- Job: a carrier inside the lower arm of a robot. The wiring is tied to it on the bench and drawn into the arm with it, then the carrier is screwed down.
- Seats: two M4 threads, 620 mm apart, their faces in one plane. The upper face is a hexagon post 7 mm across flats.
- Ties, 3.6 mm wide, at 136, 286, 326 and 476 mm from the lower thread. The middle two hold a 12 mm bundle, the outer two only thin branches. Each may pull 50 N along the carrier and mustn't creep.
- Way in: through a 120 mm mouth in the side of the arm's lower end. The carrier may be bent to a 200 mm radius there and must be straight again afterwards.
- Room: a tube of 82 mm bore at its narrow end, shared with the wires.
- Dry, greasy, wires rub on it. 600 a year.

The carrier has to flex on its way in and lie straight afterwards, which points to a thin strip of spring steel. I take stainless 301, 0.8 mm thick and 14 mm wide. At a 200 mm radius its surface sees 190 000 × 0.4 / 200 = 380 MPa, which hard-rolled 301 bears without a set.

It is laser cut flat, with no bends. Round ends of 7 mm radius surround two 4.5 mm holes, 620 mm apart, so the strip is 634 mm long.

At each of the four ties both edges have a notch 4 mm long and 1.5 mm deep. A 3.6 mm tie drops into this waist and can't creep either way. The strip is still 11 mm wide there: 50 N over 11 × 0.8 mm is 6 MPa. The notches' inner corners are rounded to 0.5 mm. So are their 16 outer corners, where they meet the strip's edges: sharp ones could cut into the wires. Of the notch's 1.5 mm depth, 0.5 mm stays straight between the two radii and stops the tie. The whole strip is polished after cutting, because wires lie against its edges.

The model, in build123d:

```python
"""Cable rail."""

from types import SimpleNamespace
from build123d import *

LOWER_ARM = 700
RAIL_WIDTH, RAIL_THICK, RAIL_INSETS, RAIL_SCREW = 14, 0.8, (44, 36), 4
RAIL_TIES = {"rail low": 180, "rail foot": 330, "rail head": 370, "rail high": 520}  # the outer two hold only the branches, behind the rail
CLAMP = 2.5
CLEARANCE = {2: 2.4, 2.5: 2.9, 3: 3.4, 4: 4.5, 5: 5.5, 6: 6.6, 8: 9}
TIE_NOTCH = 4
NOTCH_ROUND = 0.5  # where a notch meets the strip's edge


def outline(points, plane=Plane.XZ):
    return Face(Wire.make_polygon([plane.from_local_coords(p) for p in points]))


def sheet(base, thick, flap=None, at=0.0, width=0.0, angle=90, radius=None):
    return SimpleNamespace(base=base, thick=thick, flap=flap, at=at, width=width, angle=angle, radius=radius or thick)


def flat_blank(plate, bolts, d, thick=CLAMP):
    with BuildSketch() as base:
        add(plate)
        with Locations(*bolts):
            Circle(CLEARANCE[d] / 2, mode=Mode.SUBTRACT)
    return sheet(base.sketch, thick)


def notch_for_ties(places, width, turned=0):
    """A waist at each of these places on the strip: the tie lies in it and can't creep either way."""
    depth = min(1.5, width / 5)
    with Locations(*[Pos(*p) * Rot(0, 0, turned) for p in places]), GridLocations(0, width, 1, 2):
        RectangleRounded(TIE_NOTCH, 2 * depth, depth / 3, mode=Mode.SUBTRACT)


RAIL_LENGTH = LOWER_ARM - sum(RAIL_INSETS)


def rail_blank():
    with BuildSketch() as strip:
        with Locations((0, RAIL_LENGTH / 2)):
            SlotCenterToCenter(RAIL_LENGTH, RAIL_WIDTH, 90)
        notch_for_ties([(0, z - RAIL_INSETS[0]) for z in RAIL_TIES.values()], RAIL_WIDTH, 90)
        corners = strip.vertices().filter_by(lambda v: abs(v.X) > RAIL_WIDTH / 2 - NOTCH_ROUND and RAIL_WIDTH < v.Y < RAIL_LENGTH - RAIL_WIDTH)
        fillet(corners, NOTCH_ROUND)  # wires rub on them
    return flat_blank(strip.sketch, [(0, 0), (0, RAIL_LENGTH)], RAIL_SCREW, RAIL_THICK)


blank = rail_blank()

with BuildPart() as piece:
    extrude(blank.base, blank.thick, dir=(0, 0, 1))
    if blank.flap:
        hinge = Axis((blank.at, 0, blank.thick + blank.radius), (0, -1, 0))
        edge = outline([(-blank.width / 2, 0), (blank.width / 2, 0), (blank.width / 2, blank.thick), (-blank.width / 2, blank.thick)], Plane.YZ.offset(blank.at))
        revolve(edge, hinge, blank.angle)
        add(Solid.extrude(blank.flap.face().translate((blank.at, 0, 0)), (0, 0, blank.thick)).rotate(hinge, blank.angle))

result = piece.part
```
